Design the body of a lantern's removable kerosene tank; the top is a separate part. Heights are from the floor that the tank stands on.

- It stands loose in a round well, 70.8 mm in bore and 17.5 mm deep.
- It lifts out through a ring of 76.5 mm bore, whose lower edge is 51 mm up.
- The top, of 0.38 mm sheet, drops in with a wall 69.2 mm across. The finished joint may lie between 52 and 56.5 mm up, must hold kerosene for good, and has to leave 1.5 mm all round for air inside the ring.
- Space for fuel and wadding below the filler collar, whose edge is 51.7 mm up: at least 170 ml.
- Contents 160 g, jolts of 2 g; warm, with damp outside.

50,000 a year are needed.

The well and the volume between them decide the shape. A plain cup 70 mm across slips into the well with 0.4 mm to spare all round. Filled to the collar's edge it holds π × 34.6² × 51 = 192 ml.

The load is only a few newtons, so the sheet can be thin: 0.38 mm DC01. The blank is about twice the cup's diameter, which takes two draws. The floor's edge has a 2.5 mm radius for the draw.

For the joint, the rim is folded out and down into a hook 2.6 mm long. It leaves a gap of one sheet thickness, which the edge of the top fills. The program shows the hook closed, as it is after seaming; made so beforehand, it would not let the top's edge in. The body therefore leaves the press with a flat flange, the top's edge is curled round it, and both are rolled down together. This double seam carries the load, and solder run into it seals it. The body's own hook reaches only 71.5 mm across, which leaves room for the top's outer fold inside the ring. Tin protects the steel and takes the solder.

The part in CadQuery (millimetres):

```python
"""Fount. Z = 0 lies 12.11 mm below the floor that the tank stands on."""

import cadquery as cq

CUP_T = 0.61
FOUNT_T = 0.38
WELL_Z = 11.5
FOUNT_R = 35
FOUNT_Z = WELL_Z + CUP_T
FOUNT_BEND = 2.5
SEAM_Z = 67.5
SEAM_H = 2.6
FOLD = FOUNT_T / 2

# The cut face of the sheet: out along the base, up the wall and over the seam, then back.
result = (
    cq.Workplane("XZ")
    .moveTo(0, FOUNT_Z)
    .lineTo(FOUNT_R - FOUNT_BEND, FOUNT_Z)
    .tangentArcPoint((FOUNT_R, FOUNT_Z + FOUNT_BEND), relative=False)
    .lineTo(FOUNT_R, SEAM_Z - FOLD)
    .threePointArc((FOUNT_R + FOLD, SEAM_Z), (FOUNT_R + FOUNT_T, SEAM_Z - FOLD))
    .lineTo(FOUNT_R + FOUNT_T, SEAM_Z - SEAM_H)
    .lineTo(FOUNT_R + 2 * FOUNT_T, SEAM_Z - SEAM_H)
    .lineTo(FOUNT_R + 2 * FOUNT_T, SEAM_Z - FOLD)
    .threePointArc((FOUNT_R + FOLD, SEAM_Z + FOUNT_T), (FOUNT_R - FOUNT_T, SEAM_Z - FOLD))
    .lineTo(FOUNT_R - FOUNT_T, FOUNT_Z + FOUNT_BEND)
    .tangentArcPoint((FOUNT_R - FOUNT_BEND, FOUNT_Z + FOUNT_T), relative=False)
    .lineTo(0, FOUNT_Z + FOUNT_T)
    .close()
    .revolve(360, (0, 0), (0, 1))
)
```
